A drone's data-link aerial is a rod 140 mm tall that must stand upright on a sloping, rounded fuselage. Design the seat between them.

- Datum: y aft of the nose, z above the ground. The crown is at z 393 at y 792 and falls aft by about 1 in 10; the hull is about 200 mm wide there. A plywood frame that carries the wing stands close under the crown from y 818 to 822.
- The aerial's socket is round, 6.35 mm, with a flange 9.4 across and 2 thick. It stands on the centre line at y 792 and is potted in. The aerial bears level at z 398.
- Customers may want a second aerial later, 27 mm further aft. Keep a level place for it, closed until then.
- A hand may push the rod's tip with 10 N.
- Rain, sun and paint.
- Quantity: 150 a year.

Two level pads are needed on a surface that falls away aft and to both sides. I make them as one piece, so that one bond carries both: two round pads of 28, joined by a web 24 wide. The underside is the hull's own surface with 0.15 left for epoxy, so the seat finds its angle by itself.

The front pad is level at z 398, about 5 over the crown. Its bore is 6.5, with a recess of 9.6 by 2 for the socket's flange, which then lies flush. The rear pad is level at z 396 and has no hole; a raised disc of 22 by 1 marks and closes it until someone drills it.

The rear pad stands 37 behind the rod, at y 829, and not 27. At 27 its centre would be at y 819, so a hole of 6.5 would reach from y 815.75 to 822.25 and cut into the wing's frame across its whole thickness of 4. At y 829 the hole passes 3.7 behind the frame. The 27 in the brief is therefore not kept: the second aerial stands 10 further aft, and the lead engineer has to agree to that.

A push of 10 N on the rod is 1.4 N m, which the long footprint spreads over the skin. The fitted underside makes sintered PA12 the simple choice.

The model, in FreeCAD:

```python
"""Rod aerial seat."""

import FreeCAD as App
import Part
from FreeCAD import Vector
import math

BOND = 0.15  # bond line
FULLNESS, EGG, DRAFT = 2.3, 0.1, 0.05
HULL = [(4, 9, 227, 251), (30, 34, 212, 286), (70, 60, 197, 314), (130, 91, 180, 340), (220, 122, 164, 368),
        (330, 135, 155, 391), (450, 132, 152, 404), (600, 121, 153, 407), (750, 103, 159, 397), (900, 85, 172, 380),
        (1050, 67, 189, 360), (1215, 53, 208, 342), (1400, 44, 223, 324), (1600, 37, 230, 314), (1800, 34, 236, 310)]
AERIALS = [(541, 412), (792, 398), (1185, 350)]  # y, and the height of the seat: front helix, rod, rear helix
SMA_HOLE = 6.5
SEAT_D, SPARE_SEAT, SPARE_COVER = 28, (37, 396), (22, 1)  # how far the spare seat lies behind the rod, so that its hole clears the wing's frame, and its height; its cover's diameter and height


def fair(rows, at):
    """The row at a station, on smooth curves through the given rows."""
    steps = [b[0] - a[0] for a, b in zip(rows, rows[1:])]
    k = min(max(sum(r[0] <= at for r in rows) - 1, 0), len(rows) - 2)
    t, row = (at - rows[k][0]) / steps[k], []
    for column in list(zip(*rows))[1:]:
        rates = [(b - a) / h for a, b, h in zip(column, column[1:], steps)]
        inner = [(p * g + q * h) / (h + g) for p, q, h, g in zip(rates, rates[1:], steps, steps[1:])]
        slopes = [2 * rates[0] - inner[0], *inner, 2 * rates[-1] - inner[-1]]
        a, b, p, q = column[k], column[k + 1], slopes[k] * steps[k], slopes[k + 1] * steps[k]
        row.append((1 + 2 * t) * (1 - t) ** 2 * a + t * (1 - t) ** 2 * p + t * t * (3 - 2 * t) * b + t * t * (t - 1) * q)
    return row


def spaced(a, b, count):
    """Values from a to b."""
    return [a + (b - a) * k / (count - 1) for k in range(count)]


def spline(points):
    curve = Part.BSplineCurve()
    curve.interpolate(Points=points, Parameters=[float(k) for k in range(len(points))])
    return curve.toShape()


def hull_spot(rows, y, turn):
    """A point on the left side of an egg-section body: turn is 0 at the crown and pi at the keel."""
    half, keel, crown = fair(rows, y)
    radius = (abs(math.sin(turn)) ** FULLNESS + abs(math.cos(turn)) ** FULLNESS) ** (-1 / FULLNESS)
    s, c = radius * math.sin(turn), radius * math.cos(turn)
    return Vector(half * s * (1 - EGG * c), y, (keel + crown) / 2 + (crown - keel) / 2 * c * (1 - DRAFT * s))


def hull_normal(rows, y, turn):
    along = hull_spot(rows, y + 0.1, turn) - hull_spot(rows, y - 0.1, turn)
    normal = (hull_spot(rows, y, turn + 0.01) - hull_spot(rows, y, turn - 0.01)).cross(along)
    normal.normalize()
    return normal


def hull_inside(rows, y, turn, inset):
    """The point of the section at y that lies inset under the skin."""
    normal = hull_normal(rows, y, turn)
    across = Vector(normal.x, 0, normal.z)
    return hull_spot(rows, y, turn) - across * (inset / across.Length**2)


def hull_points(rows, y, inset=0.0):
    points = [hull_inside(rows, y, turn, inset) for turn in spaced(0, math.pi, 17)]
    return [Vector(0, y, points[0].z), *points[1:-1], Vector(0, y, points[-1].z)]


def both_sides(points):
    return Part.Wire([spline(points), spline([Vector(-p.x, p.y, p.z) for p in points])])


def hull(rows, y0, y1, inset=0.0, step=30):
    """The solid body from y0 to y1, inset under its skin."""
    stations = spaced(y0, y1, max(round(abs(y1 - y0) / step), 3) + 1)
    return Part.makeLoft([both_sides(hull_points(rows, y, inset)) for y in stations], True, False, False, 8)


def block(x0, x1, y0, y1, z0, z1):
    """A box by its limits."""
    return Part.makeBox(x1 - x0, y1 - y0, z1 - z0, Vector(x0, y0, z0))


def post(d, z0, z1, x=0.0, y=0.0):
    return Part.makeCylinder(d / 2, z1 - z0, Vector(x, y, z0))


k = 1

y, top = AERIALS[k]
(back, level), (cover, high) = SPARE_SEAT, SPARE_COVER
part = post(SEAT_D, top - 25, top, 0, y).multiFuse([
    post(SEAT_D, top - 25, level, 0, y + back),
    block(-SEAT_D / 2 + 2, SEAT_D / 2 - 2, y, y + back, top - 25, level),
    post(cover, level, level + high, 0, y + back),
]).removeSplitter()
part = part.cut(hull(HULL, y - 40, y + 60, -BOND))
part = part.cut(post(SMA_HOLE, 0, top, 0, y)).cut(post(9.6, top - 2, top, 0, y))

result = part
Part.show(result)
```
